Design the shaft of a servo motor that drives a toothed belt: 105 N m at peak, up to 2,500 r/min, 1,500 N across at station -45. Stations are in mm, rearward from the motor's mounting face.

- Output: 35 k6, from -85 to -5, with a 10 x 8 x 70 key and an M8 thread in the end.
- Rubbing seal: 38 bore, -2.5 to 4.5.
- Front bearing: 40 bore, 16 to 34, fitted from the output end and held both ways; a DIN 471 circlip is available.
- Rotor core: 46 bore, 45 to 145, with an inward tab 8 wide and 2.7 high. A 5 thick ring of 45.97 bore lies against each end. All are shrunk on from the rear.
- Rear bearing: 30 bore, 163 to 179.
- End shield: 23 hole, behind the rear bearing.
- Encoder: seats at 192, bore 9 x 12.5 deep, drawn up by a central M4 screw.
- 3,000 a year.

Everything is assembled from one end or the other, so the diameters rise to a 54 mm collar at stations 37 to 40 and fall again behind it. The collar stops the first ring; a 48 mm step in front of it stops the bearing.

Stress is modest. The circlip groove, 37.5 mm across, sees 1,500 x 61 = 91,500 N mm, or 18 MPa in bending. Stiffness and fits set the sizes. I turn it from tempered 42CrMo4, which also takes induction hardening on the seal's track. All seats are ground.

The track is 38 and the bearing's seat 40.01, so the bearing slides over the track without marking it. Flat cones lead seal and bearing up their steps.

The core's seat is 46.06 for the shrink fit. Its keyway, 8 wide and 3 deep, runs out at the rear so that the tabs can enter. Behind the rear bearing the shaft drops to 20 to clear the shield, then to an 8.98 stub with an M4 thread for the encoder.

The part in CadQuery (millimetres):

```python
"""Shaft."""

import cadquery as cq

LEAD_IN = 0.5
SHEETS, SHEET_T, CORE_AT = 200, 0.5, 45
CORE_L = SHEETS * SHEET_T
CORE_END = CORE_AT + CORE_L
ROTOR_BORE = 46
TAB_KEY_W, TAB_KEY_DEEP = 8, 3
RING_T = 5
ROTOR_PRESS = 0.06
BEARING_PRESS = 0.01
FRONT_BEARING, FRONT_BEARING_AT = (40, 80, 18), 16  # 6208: bore, outside, width
REAR_BEARING, REAR_BEARING_AT = (30, 62, 16), 163  # 6206
SEAL_BORE = 38
TRACK_END = 9  # the seal's track is a step under the bearing's seat, so that bearing and circlip pass it freely
CLIP_GROOVE_D = 37.5
CLIP_GROOVE_W = 1.85
BEARING_END = FRONT_BEARING_AT + FRONT_BEARING[2]
ENCODER_AT = 192
STUB_D = 9
STUB_L = 12
SHAFT_D, SHAFT_L, SHOULDER_AT, END_THREAD, END_DEPTH = 35, 80, -5, 8, 19
KEY_W = 10
KEY_L = 70
KEYWAY_DEEP = 5
KEYWAY_W = KEY_W - 0.03  # P9
SHAFT_TIP = SHOULDER_AT - SHAFT_L
KEY_AT = SHOULDER_AT - SHAFT_L / 2
SHAFT_STEPS = [  # diameter, and the station at which it ends
    (SHAFT_D + BEARING_PRESS, SHOULDER_AT),
    (SEAL_BORE, TRACK_END),
    (FRONT_BEARING[0] + BEARING_PRESS, BEARING_END),
    (48, BEARING_END + 3),
    (54, CORE_AT - RING_T),
    (ROTOR_BORE + ROTOR_PRESS, CORE_END + RING_T + 1),
    (37, REAR_BEARING_AT),
    (REAR_BEARING[0] + BEARING_PRESS, REAR_BEARING_AT + REAR_BEARING[2] + 1),
    (20, ENCODER_AT),
    (STUB_D - 0.02, ENCODER_AT + STUB_L),
]
TAP_DRILL = {3: 2.5, 4: 3.3, 8: 6.8}
PITCH = {3: 0.5, 4: 0.7, 8: 1.25}


def turned(corners):
    """A solid from corners (r, z), revolved about Z."""
    return cq.Workplane("XZ").polyline(corners).close().revolve(360, (0, 0, 0), (0, 1, 0))


def tapped_hole(station, way, diameter, depth):
    """A blind tapped hole from a station along Z (way 1 or -1), with its tap drill's run-out and point below the thread."""
    r = diameter / 2
    core, deep = TAP_DRILL[diameter] / 2, depth + 1.6 * PITCH[diameter]
    corners = [(0, -1), (r, -1), (r, depth), (core, depth), (core, deep), (0, deep + 0.6 * core)]
    return turned([(x, station + way * z) for x, z in corners])


def shaft_profile():
    """Corners (r, z) from the output end to the encoder's end, each step with its lead-in; z is the station."""
    groove = FRONT_BEARING_AT - CLIP_GROOVE_W
    corners, start = [], SHAFT_TIP
    for k, (d, end) in enumerate(SHAFT_STEPS):
        r = d / 2
        rises = k == 0 or d > SHAFT_STEPS[k - 1][0]
        falls = k == len(SHAFT_STEPS) - 1 or d > SHAFT_STEPS[k + 1][0]
        along, across = {0: (1, 1), 1: (1.5, 0.4), 2: (1.5, 0.4)}.get(k, (LEAD_IN, LEAD_IN))  # seal and bearing climb flat cones
        corners += [(r - across, start), (r, start + along)] if rises else [(r, start)]
        if start < groove < end:
            corners += [(r, groove), (CLIP_GROOVE_D / 2, groove), (CLIP_GROOVE_D / 2, FRONT_BEARING_AT), (r, FRONT_BEARING_AT)]
        corners += [(r, end - LEAD_IN), (r - LEAD_IN, end)] if falls else [(r, end)]
        start = end
    return corners


STUB_TAP_DEPTH = 9
TAB_KEYWAY_END = SHAFT_STEPS[5][1] + 1

profile = shaft_profile()
keyway = (
    cq.Workplane("XZ", origin=(0, SHAFT_D / 2 - KEYWAY_DEEP, KEY_AT))
    .slot2D(KEY_L, KEYWAY_W, 90)
    .extrude(-2 * KEYWAY_DEEP)
)
tab_keyway = (  # for the tabs of the rotor's sheets
    cq.Workplane("XZ", origin=(0, ROTOR_BORE / 2 - TAB_KEY_DEEP, (CORE_AT + TAB_KEYWAY_END) / 2))
    .slot2D(TAB_KEYWAY_END - CORE_AT + TAB_KEY_W, TAB_KEY_W, 90)
    .extrude(-2 * TAB_KEY_DEEP)
)
shaft = (
    turned([(0, SHAFT_TIP), *profile, (0, profile[-1][1])])
    .cut(keyway)
    .cut(tab_keyway)
    .cut(tapped_hole(SHAFT_TIP, 1, END_THREAD, END_DEPTH))
    .cut(tapped_hole(profile[-1][1], -1, 4, STUB_TAP_DEPTH))
)

result = shaft
```
